This pin is the upright hinge on which a cassette handler's yoke swings 21°, 200,000 times out and back, inside a vacuum load lock.

Heights are from the lower bearing's outer face, along the axis:

| Neighbour | From | To |
|---|---|---|
| Lower ball bearing, bore 8 | 0 | 7 |
| Spacer | 7 | 18.5 |
| Yoke's aluminium knuckle, bore 8 | 18.5 | 105.5 |
| Spacer | 105.5 | 117 |
| Upper ball bearing, bore 8 | 117 | 124 |

The pin goes into the knuckle from one end; spacers and bearings are then slid over it. It turns with the yoke and must let each inner ring be clamped against its spacer. Two M3 set screws in the knuckle's side, at heights 45.5 and 79.5, hold it in the bore. Nothing may stand more than 1.5 beyond the bearings.

With the loaded cradle hanging free, each bearing pushes sideways with 560 N. Pressure is 1e-5 mbar, temperature 15 to 60 °C, and blind holes must be able to vent. We need 150 a year.

Each bearing's push acts 15 from the knuckle's face: 560 × 15 / 49.9 = 168 MPa in an 8 mm pin. Stainless 304 yields near 205 MPa, which leaves little margin. 17-4PH yields above 700 even in its softer H1150 state, and it does not rust in a vented chamber.

The pin has one diameter, 7.98, over its whole length. It therefore slides into the knuckle from either end, takes spacers and bearings over its ends, and can be ground centreless after its ends are faced and tapped.

It is 120 long, so each end stops 2 inside its bearing's outer face. A countersunk M5 screw in that end then pulls on the inner ring and not on the pin, and stays low.

The M5 threads are 11 deep. Their drilled cores end 13.4 from the pin's ends, short of the knuckle's faces at 16.5, so the section that bends most is solid. The screws are drilled through to vent the holes.

CAD program (FreeCAD, mm):

```python
"""Hinge pin. Fast in the knuckle; a screw at each end clamps an inner ring.

z = 0 is the pin's lower end, 2 above the lower bearing's outer face."""

import FreeCAD as App
import Part
from FreeCAD import Vector

JACK_D = 6.35
CLAMP_D = 9.525
PITCH = {3: 0.5, 4: 0.7, 5: 0.8, 6: 1.0, JACK_D: 0.907, CLAMP_D: 1.588}
BEARING = {608: (8, 12.5, 22, 7), 698: (8, 11.5, 19, 6), 689: (9, 11.5, 17, 5), 63000: (10, 14.8, 26, 12)}  # bore, inner ring, outside, width
FLANGE = {608: (25, 1.5), 689: (19, 1.1)}  # F608 and F689 need no shoulder, so each pair sits in one reamed bore
MAIN_BORE, _, _, MAIN_W = BEARING[608]
MAIN_SEAT = MAIN_W - FLANGE[608][1]
HEAD_CONE = 2  # a shaft ends so far inside the bearing that a countersunk screw holds
END_THREAD = 11  # M5 in the end of a journal
SLIP = 0.02  # comes off a shaft that slides into its bore
LUG_TOP = 127
LUG_SINK = 3
LUG_SEAT = LUG_SINK + MAIN_SEAT
HINGE_PIN_Z = LUG_SEAT - MAIN_W + HEAD_CONE
Z = Vector(0, 0, 1)


def turned(d, length, lead=0.3):
    """A turned piece from z = 0 up, with a lead-in at both ends."""
    rod = Part.makeCylinder(d / 2, length)
    return rod.makeChamfer(lead, [e for e in rod.Edges if isinstance(e.Curve, Part.Circle)])


def bore(shape, d, depth, at, way):
    return shape.cut(Part.makeCylinder(d / 2, depth, at, way))


def tap_blind(shape, size, depth, at, way):
    """A blind tapped hole that starts at a point and runs into the part that way."""
    shape = bore(shape, size, depth, at, way)
    return bore(shape, size - PITCH[size], depth + 3 * PITCH[size], at, way)


length = LUG_TOP - 2 * HINGE_PIN_Z
pin = turned(MAIN_BORE - SLIP, length)
pin = tap_blind(pin, 5, END_THREAD, Vector(0, 0, 0), Z)
pin = tap_blind(pin, 5, END_THREAD, Vector(0, 0, length), -Z)

result = pin
Part.show(result)
```
